Two folding links guide the cables between a console's fixed rear box and its sliding drawer. This one is the link on the box side.

- Root pivot: 11.5 mm in front of the box. The drawer link's root pivot is in line with it along the travel, 76 mm away when shut and 566 mm when open.
- The other link has the same distance between its pivots. The arm must never open past 150°.
- Shut, both links and their cables lie in the 99 mm gap between box and drawer. Across the console there are 320 mm from the root pivot to the far runner.
- Root rivet: 4 mm shoulder, on which this link turns.
- Elbow rivet: 3 mm end, set fast in this link; the other link turns below it.
- Carries two stacked 6 mm cables, tied on; no drawer load.
- Yearly quantity: 3,000.

The opening limit sets the length. To span 566 mm at 150° or less, the pivots must be at least 566 / (2 × sin 75°) = 293 mm apart. I place the elbow 295 mm along and 12.5 mm to the side, 295.3 mm in all, so the arm stops at 147°. Folded, the elbow reaches 293 mm across, which leaves room for the cables to loop round it.

The sideways step at the elbow keeps the two folded strips apart, with space between them for ribs and cables.

The link carries little but must not droop as a long cantilever. It is a strip of 1.5 mm DC01, 11.5 mm wide, with one edge folded up 8.5 mm over the length where the cables are tied. A short tab near the root guards the cables. Reliefs at each fold's ends let it bend cleanly.

It is laser cut, folded and zinc plated. The root hole is 4.2 mm, to turn on the shoulder; the elbow hole is 3.1 mm, for the set rivet.

CAD program (FreeCAD, mm):

```python
"""Box link."""

import math

import FreeCAD as App
import Part
from FreeCAD import Vector

LINK_L, LINK_W, LINK_T, ELBOW, LINK_RIB = 295, 11.5, 1.5, 12.5, 8.5
RIVET_D = 3
SHOULDER_D = 4
TIES_AT = (120, 198, 278)

C45 = math.cos(math.radians(45))


def fold(corner, legs, span, t):
    """A right-angle bend of inside radius t: its outside corner in y and its legs in y and z, between two limits in x."""
    a, b = legs
    x = span[0]
    bend = Vector(x, corner - 2 * t, 2 * t)
    middle = Vector(0, C45, -C45)
    p1 = Vector(x, corner - a, 0)
    p2 = Vector(x, corner - 2 * t, 0)
    p3 = Vector(x, corner, 2 * t)
    p4 = Vector(x, corner, b)
    p5 = Vector(x, corner - t, b)
    p6 = Vector(x, corner - t, 2 * t)
    p7 = Vector(x, corner - 2 * t, t)
    p8 = Vector(x, corner - a, t)
    profile = Part.Wire([
        Part.LineSegment(p1, p2).toShape(),
        Part.Arc(p2, bend + middle * (2 * t), p3).toShape(),
        Part.LineSegment(p3, p4).toShape(),
        Part.LineSegment(p4, p5).toShape(),
        Part.LineSegment(p5, p6).toShape(),
        Part.Arc(p6, bend + middle * t, p7).toShape(),
        Part.LineSegment(p7, p8).toShape(),
        Part.LineSegment(p8, p1).toShape(),
    ])
    return Part.Face(profile).extrude(Vector(span[1] - span[0], 0, 0))


def link(elbow_hole):
    t, w = LINK_T, LINK_W / 2
    r = 6
    p1 = Vector(0, -w, 0)
    p2 = Vector(LINK_L + 8 - r, -w, 0)
    p3 = Vector(LINK_L + 8, -w + r, 0)
    p4 = Vector(LINK_L + 8, ELBOW, 0)
    p5 = Vector(LINK_L - 8, ELBOW, 0)
    p6 = Vector(LINK_L - 8, w, 0)
    p7 = Vector(0, w, 0)
    outline = Part.Wire([
        Part.LineSegment(p1, p2).toShape(),
        Part.Arc(p2, Vector(LINK_L + 8 - r + r * C45, -w + r - r * C45, 0), p3).toShape(),
        Part.LineSegment(p3, p4).toShape(),
        Part.Arc(p4, Vector(LINK_L, ELBOW + 8, 0), p5).toShape(),
        Part.LineSegment(p5, p6).toShape(),
        Part.LineSegment(p6, p7).toShape(),
        Part.Arc(p7, Vector(-w, 0, 0), p1).toShape(),
    ])
    part = Part.Face(outline).extrude(Vector(0, 0, t))
    for x in ((14, 25), (TIES_AT[0] - 4, TIES_AT[-1] + 4)):  # a guard tab and a stiffening rib, each between reliefs
        relief = Part.makeBox(x[1] - x[0] + 2 * t, 3.5, t, Vector(x[0] - t, w - 3.5, 0))
        part = part.cut(relief).fuse(fold(w + 0.5, (4.5, LINK_RIB), x, t))
    part = part.cut(Part.makeCylinder((SHOULDER_D + 0.2) / 2, t))
    part = part.cut(Part.makeCylinder(elbow_hole / 2, t, Vector(LINK_L, ELBOW, 0)))
    return part.removeSplitter()


piece = link(RIVET_D + 0.1)

result = piece.mirror(Vector(0, 0, 0), Vector(0, 1, 0))
Part.show(result)
```
